A valve actuator's plastic output shaft has a standard socket. A changeable piece has to join it to the valve's stem. Heights are measured from the valve flange.

- Stem: 14 mm square to ISO 5211. It may be short, so the full torque can pass along the piece.
- Socket: 24 straight serrations, 24 mm over the tips and 22 mm at the roots, each tooth 1.96 mm wide at its root and 1 mm at its tip, plus clearance all round, from 34 to 58 mm up. The clearance is 0.1 mm at the top, and the mould's draft of 0.5° a side widens it to 0.3 mm at 34 mm. Below them is a smooth mouth from 27 to 34 mm, 24.7 mm across at its top and, with the same draft, 24.75 mm at 31 mm.
- The piece passes a 26 mm hole on its way to the stem.
- Room: 0 to 58 mm up.
- Torque: 20 N m in use, 30 N m at a stall.
- It must stay in when the actuator is lifted off, yet pull out by hand.
- It stands outdoors, in wash-down water.
- Quantity: 20,000 a year.

The section is nearly the same from end to end, so it is extruded in 6061-T6 with its serrations and a hollow core, then sawn to 57 mm. Broaching brings the square to 14.1 mm, and anodising protects it outdoors.

Away from the end chamfers, the thinnest wall lies between the square's corners and the O-ring's groove: 11.15 - 9.97 = 1.18 mm. At the end faces the chamfers leave only 10.8 - 9.97 = 0.83 mm, but no torque passes along the tube there. If a short stem leaves the whole 30 N m to the tube, the shear there is about 30,000 / (2 x 290 x 1.18) = 44 MPa, which this alloy carries easily.

A groove, 22.3 mm in diameter and 2 mm wide, takes a 1.5 mm O-ring at 31 mm above the flange. That is inside the socket's smooth mouth, where the ring is squeezed by 18 % and grips without touching the serrations. Both ends are chamfered at 45° to below the serrations' roots, so the piece finds its socket.

CAD program (CadQuery, mm):

```python
"""Stem adapter. Here z = 0 is its lower end, which sits ADAPTER_Z above the valve flange."""

import math
import cadquery as cq

SPLINE_D, SPLINE_ROOT_D, SPLINE_TEETH = 24, 22, 24
ADAPTER_Z, ADAPTER_LENGTH, STEM_SQUARE = 1, 57, 14  # ISO 5211 square of 14 for F05; other stems take another adapter
RING_Z = 31
RING_GROOVE_D = 22.3
RING_GROOVE_WIDTH = 2


def polar(radius, angle):
    return (radius * math.cos(math.radians(angle)), radius * math.sin(math.radians(angle)))


def turned(*profile):
    """Revolves an outline of (radius, z) about an upright axis."""
    return cq.Workplane("XZ").polyline(profile).close().revolve(360, (0, 0, 0), (0, 1, 0))


def spline_outline(grow=0):
    """The stem adapter's serration, with grow added all round."""
    pitch = 360 / SPLINE_TEETH
    foot, land = 0.34 + grow / 5, 0.16 + grow / 5
    tooth = ((SPLINE_ROOT_D, -foot), (SPLINE_D, -land), (SPLINE_D, land), (SPLINE_ROOT_D, foot))
    points = [polar(d / 2 + grow, (k + share) * pitch) for k in range(SPLINE_TEETH) for d, share in tooth]
    return cq.Workplane("XY").polyline(points).close()


r, end = SPLINE_D / 2 + 0.2, SPLINE_ROOT_D / 2 - 0.2
low, high = (RING_Z - ADAPTER_Z + way * RING_GROOVE_WIDTH / 2 for way in (-1, 1))

adapter = (
    spline_outline()
    .extrude(ADAPTER_LENGTH)
    .cut(cq.Workplane("XY").rect(STEM_SQUARE + 0.1, STEM_SQUARE + 0.1).extrude(ADAPTER_LENGTH))
    .intersect(turned((0, 0), (end, 0), (r, r - end), (r, ADAPTER_LENGTH - r + end), (end, ADAPTER_LENGTH), (0, ADAPTER_LENGTH)))
    .cut(turned((RING_GROOVE_D / 2, low), (r, low), (r, high), (RING_GROOVE_D / 2, high)))
)

result = adapter
```
